To shake dust out of a sweeper's filter, a vibration motor needs a plate that passes its force into the filter's rim. Coordinates start at the filter's centre.

- Filter: 112 × 298 mm, rim 10 mm wide with a 3.8 mm chamfer on its upper outer edge, 0.3 kg. It slides in under the plate and lies hard against it.
- Motor: 0.13 kg, 25 N, shaft along x, foot 70 × 22 mm, with two M4 screws at x ±28, y −122 mm.
- A foam seal lies on top: a ring 5 mm wide, 102 × 288 mm outside, with a cross bar from y −104 to −99 mm.
- Air leaves through the filter on the far side of that bar.
- Shake the whole at 4 g or more.
- 50 a year, in dust.

Every gram added here lowers the shaking, so the plate is 3 mm aluminium 5052 and weighs only 0.09 kg. With filter, motor, screws, foam and a little dust the pack comes to about 0.55 kg, and 25 N shake it at 4.6 g. That is the figure at its centre of mass, which lies 87 mm from the motor in y. Up and down the shaking is therefore uneven: over 8 g at the motor, but under 2 g around y 70 mm. As the shaft lies along x, the force also swings lengthwise, and that way every part of the pack gets over 4 g, as long as the filter doesn't slip under the plate. Only friction takes it along: with dust its 0.33 kg need 15 N, so at a friction coefficient of 0.3 the foam must press plate and filter together with 50 N, or 12 kPa on its 43 cm². That is still to be tested: measure the lengthwise shaking on the filter's frame, and take a firmer foam if it stays under 4 g.

It is a flat laser-cut piece. Outside it measures 110 × 298 mm, 1 mm inside the filter's long edges. A window of 92 × 238 mm lets the air out and leaves 9 mm of metal at the long sides, enough to carry the foam; 6.2 mm of it bear on the flat of the rim.

At one end the plate stays closed for 50 mm. The motor stands there on two M4 threads, and the foam's cross bar runs along the edge of the closed part. This covers 40 of the filter's 278 mm of open length, or 14%, which is the price of putting the motor directly on the pack.

The part in CadQuery (millimetres):

```python
"""Shaker frame. Lies hard on the filter's rim, which slides in under it. With filter, shaker, screws, foam and a little dust it weighs 0.55 kg, so that 25 N shake them at over 4 g.
The origin is on the plate's upper face, above the filter's centre."""

import cadquery as cq

STEEL = 3
SEAL_W = 5
FILTER_L = 112
FILTER_W = 298
FILTER_RIM = 10
SHAKER_Y = -122
SHAKER_HOLES = 56
SHAKER_BAY = 35

SHAKER_FEET = [(-SHAKER_HOLES / 2, SHAKER_Y), (SHAKER_HOLES / 2, SHAKER_Y)]

SHAKER_BAR = SHAKER_BAY + FILTER_RIM + SEAL_W / 2 - FILTER_W / 2

start, end = SHAKER_BAR + SEAL_W / 2, FILTER_W / 2 - FILTER_RIM

window = (
    cq.Workplane("XY")
    .center(0, (start + end) / 2)
    .rect(FILTER_L - 2 * FILTER_RIM, end - start)
    .extrude(-STEEL)
    .edges("|Z")
    .fillet(2)
)

result = (
    cq.Workplane("XY")
    .rect(FILTER_L - 2, FILTER_W)
    .extrude(-STEEL)
    .edges("|Z")
    .fillet(4)
    .cut(window)
    .faces(">Z")
    .workplane(origin=(0, 0, 0))
    .pushPoints(SHAKER_FEET)
    .hole(4)
)
```
